- The stiff core of the handle on a kitchen tool's long lever.
- Datum: the end face of the lever's cast collar.
- Collar: a round socket, 21.5 mm bore, 22 mm deep.
- Over it goes a soft grip, 21 mm bore when relaxed, 110.5 mm deep inside, closed at the far end. It must stretch on tightly and stay on in wet hands.
- Load: 500 N sideways at the middle of the grip, 57 mm from the datum, with no lasting bend.
- Must neither turn nor pull out of the collar.
- Water and detergent may creep in.
- Light, as it swings with the lever. 20,000 a year.

Bending at the collar settles the section: 500 N × 57 mm = 28.5 Nm. A tube 22 mm outside with a 2 mm wall sees 56 MPa at its slightly thinner seat, far below the yield of aluminium 6061-T6. A solid bar would add weight for nothing.

It is turned from drawn tube. The seat is 21.58 mm across, 0.08 mm over the socket, and is pressed in. It is 21 mm long, so it stops 1 mm short of the bore's end and the small shoulder lands on the collar's face. That fixes how far the handle stands out.

Beyond the collar the tube runs 110.5 mm, the grip's full inside depth, so the grip's closed end rests on it. At 22 mm it stretches the grip by 1 mm. Both ends have 0.5 mm chamfers, to lead into the socket and into the grip. Seat and tip are knurled to hold in the wet; the knurls are drawn as plain cylinders.

CAD program (FreeCAD, mm):

```python
"""Handle tube. Along z from the collar's face; the seat lies below it."""

import FreeCAD as App
import Part
from FreeCAD import Vector

HANDLE_D = 22
HANDLE_WALL = 2
SOCKET_D = 21.5
SOCKET_L = 22
SOCKET_TIGHT = 0.08
GRIP_L = 114
GRIP_CAP_L = 3.5
HANDLE_L = GRIP_L - GRIP_CAP_L
SEAT_L = SOCKET_L - 1

# the knurls on seat and tip are drawn plain
tube = Part.makeCylinder(HANDLE_D / 2, HANDLE_L)
seat = Part.makeCylinder((SOCKET_D + SOCKET_TIGHT) / 2, SEAT_L, Vector(0, 0, -SEAT_L))
tube = tube.fuse(seat)

end_edges = [
    e
    for e in tube.Edges
    if min(abs(e.CenterOfMass.z + SEAT_L), abs(e.CenterOfMass.z - HANDLE_L)) < 1e-4
]
tube = tube.makeChamfer(0.5, end_edges)

bore = Part.makeCylinder(
    HANDLE_D / 2 - HANDLE_WALL, HANDLE_L + SEAT_L + 2, Vector(0, 0, -SEAT_L - 1)
)
tube = tube.cut(bore)

result = tube
Part.show(result)
```
